We need the plate that closes a delivery robot's base 28 mm above the floor and carries its battery, 5.6 kg and 102 mm wide, which slides in from the rear. Origin on the robot's axis, x sideways, y rearward, mm.

It hangs on six M6 spacers at (±60.5, ±60) and (±38, −189). On top stand four feet for the suspension posts, each held by two M4 screws, at x ±122.5 and ±140.5, y −39 and 71. Each post pulls up with 71 N. Its M6 screw, head 10.5, is driven from below, leaning 20° rearward, and its axis crosses the plate at (±131.5, −75 and 35). Rubber stops take M6 at (±131.5, −4.5); screws with 10.5 mm heads must come out downward 17 mm before and behind them. A cover's lugs are screwed on from below, M4, at (±30, −222).

Keep clear: castors sweeping radius 57 about (±111, ±145); tyres from x ±157, y ±80; floor sensors looking down at (±74, −203) and (±72, 210). 2,000 a year.

The loads are small, so 3 mm steel S235 is enough. The two posts of a wheel pull up with 142 N, 71 mm outside the spacers. The section there is 216 mm wide, which gives 142 × 71 / (216 × 3² / 6) = 31 MPa. Laser cutting makes the many openings in one pass, and zinc plating protects the plate so near a wet floor.

The outline is a disc of 205 mm radius, which leaves the floor sensors a free view. Four 118 mm round openings clear the swinging castors by 2 mm. Square cuts from x = ±150 free the tyres. A tongue 84 mm wide runs forward to the cover's lugs, where two clinch nuts take the M4 screws.

The posts' screws lean, so their openings are slots, 14 × 12 mm, that let head and key pass at 20 degrees. Round 12 mm holes let the screws beside the rubber stops come out downward.

CAD program (CadQuery, mm):

```python
"""Bottom plate."""

from math import radians, tan
import cadquery as cq

TRAY_Z, TRAY_T, TRAY_R = 28, 3, 205
TRAY_TOP = TRAY_Z + TRAY_T
SIDE_T = 3
LUG_X = 30
LUG_Y = 222
CLEAR = {3: 3.4, 4: 4.5, 5: 5.5, 6: 6.6}  # clearance holes; a hole of the nominal size is tapped
CLINCH_HOLE = 5.4
WHEEL_D = 170
TRACK = 360
AXLE_Z = WHEEL_D / 2
RAKE, RISE = 20, 12.5
CARRIAGE_X = 131.5
GUIDE_Y = 55
GUIDE_SCREW_SLOT = (14, 12)
FOOT_EYE = 18
FOOT_HOLE = (9, 16)
CAP_SCREW_Y = 17
CASTER_ROOM = 118


def corners(x, y, at=(0, 0)):
    return [(at[0] + i * x, at[1] + j * y) for j in (-1, 1) for i in (-1, 1)]


def pair(x, y):
    return [(-x, y), (x, y)]


def slope(angle):
    return tan(radians(angle))


def raked(y, z):
    """Where a line along the slides, which passes y at the axle's height, reaches the height z."""
    return y + (z - AXLE_Z) * slope(RAKE)


CASTERS = corners(111, 145)
CARRIAGES = pair(CARRIAGE_X, 0)
GUIDE_POSTS = [(x, y) for x, _ in CARRIAGES for y in (-GUIDE_Y, GUIDE_Y)]
REBOUND_BUFFERS = pair(CARRIAGE_X, raked(0, AXLE_Z - RISE))
TRAY_SPACERS = corners(60.5, 60) + pair(38, -189)  # four guide the battery, two stop it
LEAN = cq.Location((0, 0, 0), (1, 0, 0), -RAKE)
FOOT_SEAT = cq.Location((0, 0, SIDE_T / 2)) * LEAN * cq.Location((0, -FOOT_EYE, SIDE_T / 2))
_, FOOT_SEAT_Y, FOOT_SEAT_Z = FOOT_SEAT.toTuple()[0]
GUIDE_Z = TRAY_TOP + FOOT_SEAT_Z
POST_FEET = [(x, raked(y, GUIDE_Z) - FOOT_SEAT_Y) for x, y in GUIDE_POSTS]


def beside(points, x, y):
    """Two holes for each point, one to each side of it."""
    return [(u + way * x, v + way * y) for u, v in points for way in (-1, 1)]


FOOT_SCREWS = [(x + u, y + v) for x, y in POST_FEET for u, v in pair(*FOOT_HOLE)]
# Slots where the guide posts' axes cross the plate's middle
GUIDE_SLOTS = [(x, raked(y, TRAY_Z + TRAY_T / 2)) for x, y in GUIDE_POSTS]

lugs = (
    cq.Workplane("XY")
    .center(0, -(LUG_Y + 9) / 2)
    .rect(2 * LUG_X + 24, LUG_Y + 9)
    .extrude(TRAY_T)
)
caster_room = cq.Workplane("XY").pushPoints(CASTERS).circle(CASTER_ROOM / 2).extrude(TRAY_T)
wheel_room = cq.Workplane("XY").pushPoints(pair(TRACK / 2 + 20, 0)).rect(100, 300).extrude(TRAY_T)

result = (
    cq.Workplane("XY")
    .circle(TRAY_R)
    .extrude(TRAY_T)
    .union(lugs)
    .cut(caster_room)
    .cut(wheel_room)
    .edges("|Z")
    .fillet(3)
    .faces(">Z")
    .workplane(origin=(0, 0, 0))
    .pushPoints(TRAY_SPACERS + REBOUND_BUFFERS)
    .hole(CLEAR[6])
    .pushPoints(FOOT_SCREWS)
    .hole(CLEAR[4])
    .pushPoints(GUIDE_SLOTS)
    .slot2D(*GUIDE_SCREW_SLOT, angle=90)
    .cutThruAll()
    .pushPoints(pair(LUG_X, -LUG_Y))
    .hole(CLINCH_HOLE)
    .pushPoints(beside(REBOUND_BUFFERS, 0, CAP_SCREW_Y))
    .hole(12)  # the axle caps' screws come out through these while the wheels hang
)
```
